Fitters set the end stops of a swivel drive by sliding two holders round a circular slot and reading their angle; this ring forms the slot's outer side and bears the scale. It sits on a housing shoulder, the datum, round a 91.95 mm spigot, held by four M6 x 65 screws on a 55 mm radius and clocked by a 6 mm spring pin at the top on the same radius; the slot is 9 mm wide at 34.5 mm radius, its inner lip ends 21 mm above the datum with its underside at 15 mm, and curved nuts under both lips reach out to 45.75 mm. Each holder is clamped with about 16 kN, a pointer ending 53 mm from the axis sweeps 136 degrees each way from the bottom, the housing is 127 mm across, and 1,000 rings are wanted a year.

The ring is turned from 6061-T6 tube, then drilled, engraved and anodised.

Its 92 mm bore centres it on the spigot and leaves room for the nuts. At the top a lip, 6 mm thick, runs in to 39 mm radius, level with the inner lip on both faces, so holder and nut bear on both alike. The clamp squeezes the lip between them and hardly bends it.

The rim is 125 mm across, with a 120 mm neck, 3.5 mm high, at its foot. The screw heads sink into 7.5 mm counterbores, so a holder can slide over them. The pin's hole goes right through.

Ticks stand every 2 degrees just outside the pointer's path; every 30 degrees they run farther out, and at the other tens farther in. They are V-grooves 0.6 mm wide, cut by a 60 degree engraver. Ticks that would run into a counterbore are left out, so the last stands at 128 degrees each way. Those beside the gaps, at 38, 52 and 128 degrees, nick the counterbores' chamfers by 0.15 mm but stay readable. A V-notch marks the rim at the top.

The model, in CadQuery:

```python
"""Scale ring."""

import math
import cadquery as cq

CLEARANCE = {3: 3.2, 5: 5.5, 6: 6.6, 8: 8.4}
EDGE = 0.5
SEAM = 0.3
RING_D, RING_L, RING_NECK_D, RING_NECK_L = 125, 21, 120, 3.5
SLOT_R = 34.5
SLOT_W = 9
LIP_T = 6
SLOT_ROOM_D = 92
RING_SCREW = 6
RING_SCREWS = 4
RING_SCREW_R = 55
RING_BORE_D = 12.5
RING_BORE_DEPTH = 7.5
PIN_D = 6
NOTCH_DEPTH = 2.3
TICK_STEP, TICK_W, TICK_ANGLE, SCALE_END = 2, 0.6, 60, 134
TICKS = {30: (53.5, 59.5), 10: (51.5, 56.5), TICK_STEP: (53.5, 56.5)}  # every so many degrees: from and to radius


def tan(degrees):
    return math.tan(math.radians(degrees))


def polar(r, angle):
    return r * math.cos(math.radians(angle)), r * math.sin(math.radians(angle))


def circle_of(r, count):
    """Evenly spaced places that straddle the top."""
    return [polar(r, 90 + (k + 0.5) * 360 / count) for k in range(count)]


def broken(points):
    """The closed outline, with a chamfer at each point that has a third number."""
    outline = []
    for before, (x, y, *size), after in zip(points[-1:] + points[:-1], points, points[1:] + points[:1]):
        for other in (before, after) if size else ():
            share = size[0] / math.dist((x, y), other[:2])
            outline.append((x + (other[0] - x) * share, y + (other[1] - y) * share))
        if not size:
            outline.append((x, y))
    return outline


def ring_section():
    lip_r = SLOT_R + SLOT_W / 2
    return [(SLOT_ROOM_D / 2, 0, EDGE), (RING_NECK_D / 2, 0, SEAM), (RING_NECK_D / 2, RING_NECK_L), (RING_D / 2, RING_NECK_L, SEAM), (RING_D / 2, RING_L, EDGE),
            (lip_r, RING_L, SEAM), (lip_r, RING_L - LIP_T), (SLOT_ROOM_D / 2, RING_L - LIP_T)]


TICK_DEPTH = TICK_W / 2 / tan(TICK_ANGLE / 2)


def scale_ticks():
    """(degrees from the bottom, from radius, to radius) of each tick whose middle line clears the screws' counterbores and their chamfers."""
    ticks = [(angle, *next(span for every, span in TICKS.items() if angle % every == 0)) for angle in range(-SCALE_END, SCALE_END + 1, TICK_STEP)]
    return [tick for tick in ticks if all(math.dist(polar(RING_SCREW_R, tick[0] - 90), screw) > RING_BORE_D / 2 + SEAM for screw in circle_of(RING_SCREW_R, RING_SCREWS))]


def tick_cutter(start, end):
    tick = (
        cq.Workplane("YZ", origin=(start, 0, 0))
        .polyline([(-TICK_W / 2, 0), (0, -TICK_DEPTH), (TICK_W / 2, 0)])
        .close()
        .extrude(end - start)
    )
    for at, way in ((start, 1), (end, -1)):
        tip = (
            cq.Workplane("YZ", origin=(at, 0, 0))
            .polyline([(0, 0), (0, -TICK_DEPTH), (way * TICK_W / 2, 0)])
            .close()
            .revolve(180, (0, 0, 0), (0, 1, 0))
        )
        tick = tick.union(tip)
    return tick.val()


cutters = {span: tick_cutter(*span) for span in TICKS.values()}
ticks = [cutters[start, end].moved(cq.Location((0, 0, RING_L), (0, 0, 1), angle - 90)) for angle, start, end in scale_ticks()]

notch = (
    cq.Workplane("XY", origin=(0, 0, RING_NECK_L))
    .polyline([(0, RING_D / 2 - NOTCH_DEPTH), (NOTCH_DEPTH, RING_D / 2), (-NOTCH_DEPTH, RING_D / 2)])
    .close()
    .extrude(RING_L)
)

ring = (
    cq.Workplane("XZ")
    .polyline(broken(ring_section()))
    .close()
    .revolve(360, (0, 0, 0), (0, 1, 0))
    .faces(">Z")
    .workplane(origin=(0, 0, RING_L))
    .pushPoints(circle_of(RING_SCREW_R, RING_SCREWS))
    .cboreHole(CLEARANCE[RING_SCREW], RING_BORE_D, RING_BORE_DEPTH)
    .moveTo(0, RING_SCREW_R)
    .hole(PIN_D)
    .faces(">Z")
    .edges("%CIRCLE")
    .filter(lambda e: e.radius() < RING_BORE_D)
    .chamfer(SEAM)
    .cut(notch)
    .cut(cq.Compound.makeCompound(ticks))
)

result = ring
```
